This barrel holds the front glasses of a view-camera lens and screws into the shutter. Distances run forward from the seat where it meets the shutter.

Requirements:
- Shutter: internal thread M29.5 x 0.5, 4.8 mm deep behind the seat. Ahead of the seat is a recess 30.8 mm across and 0.8 mm deep. Shutter parts outside that recess reach 0.8 mm forward, and a surrounding rim, 44.6 mm in bore, reaches 1.7 mm.
- Three glasses, 36 mm across, stacked with a spacer. The rearmost has a flat rim outside radius 14.3, at 2.12 mm. The foremost peaks at 18 mm.
- A ring with an M38 x 0.5 thread, 2.4 mm high, clamps the front glass at 15.9 mm.
- Filters, M40.5 x 0.5, must clear the glass.
- Light narrows to 23 mm at the iris, 10 mm behind the seat; the inside must not reflect.
- A push-on cap will be made to suit the outside.
- Handled outdoors; 1,000 a year.

Filters go on and off this part for years, so I choose free-cutting brass C360, chromed outside and painted black inside.

It is turned. The glass bore, its seat and the two front threads are cut in one chucking, so the glasses sit square to each other. The bore is 36.04 mm, which lets a glass stand at most 0.02 mm off centre. The seat takes the rear glass's flat rim from radius 14.3 outwards.

The outside is 42 mm. That passes inside the shutter's 44.6 mm rim and leaves 0.7 mm of wall at the relief of the filter thread. The barrel reaches 22 mm forward of the seat, 4 mm ahead of the front glass.

A neck, 30.6 mm across and 0.9 mm long, reaches into the recess to the seat and keeps the wide part off the shutter. Behind it is 4 mm of male thread with a relief at the shoulder. The passage tapers from 28 to 25.6 mm, still wider than the iris.

The part in CadQuery (millimetres):

```python
"""Front barrel. The origin is on the axis, at the seat; z points back into the shutter,
so the brief's forward distances are negative here."""

import cadquery as cq
from math import sqrt

PITCH, CELL_THREAD, FILTER_THREAD = 0.5, 29.5, 40.5
RETAINER_THREAD, RELIEF = 38, 1
PLAY = 0.05
CAP_FLOOR = 2
FRONT_SEAT = 24
GLASS_D = 36  # flint element
GLASS_PLAY = 0.04
FRONT_R, SEAT_R, FRONT_L = 21, 15.3, FRONT_SEAT - CAP_FLOOR


def threaded(male, d, start, stop, relief=RELIEF):
    """Corners along a thread, with its relief and, on a male thread, its lead-in."""
    r, depth, way = d / 2, 0.6 * PITCH, 1 if stop > start else -1
    corners = [(r - depth, start), (r, start + depth * way)] if male else [(r, start)]
    root = r - depth - PLAY if male else r + PLAY
    return corners + [(r, stop - relief * way), (root, stop - relief * way), (root, stop)]


cell = threaded(True, CELL_THREAD, 4, 0, 1.5)
filter_ring = threaded(False, FILTER_THREAD, -FRONT_L, -18.6)
retainer = threaded(False, RETAINER_THREAD, -18.6, -15)

# The glass rests on the land around its rear face
vertex, radius, land = -4.6, 42.4, 14.3
bore = (GLASS_D + GLASS_PLAY) / 2
seat = vertex + radius * (1 - sqrt(1 - (land / radius) ** 2))

result = (
    cq.Workplane("XZ")
    .polyline([
        *cell, (SEAT_R, 0), (SEAT_R, -0.9), (FRONT_R - 0.4, -0.9), (FRONT_R, -1.3),  # neck
        (FRONT_R, 0.3 - FRONT_L), (FRONT_R - 0.3, -FRONT_L), *filter_ring, *retainer,
        (bore, -15), (bore, seat), (14, seat), (12.8, 4),
    ])
    .close()
    .revolve(360, (0, 0), (0, 1))
)
```
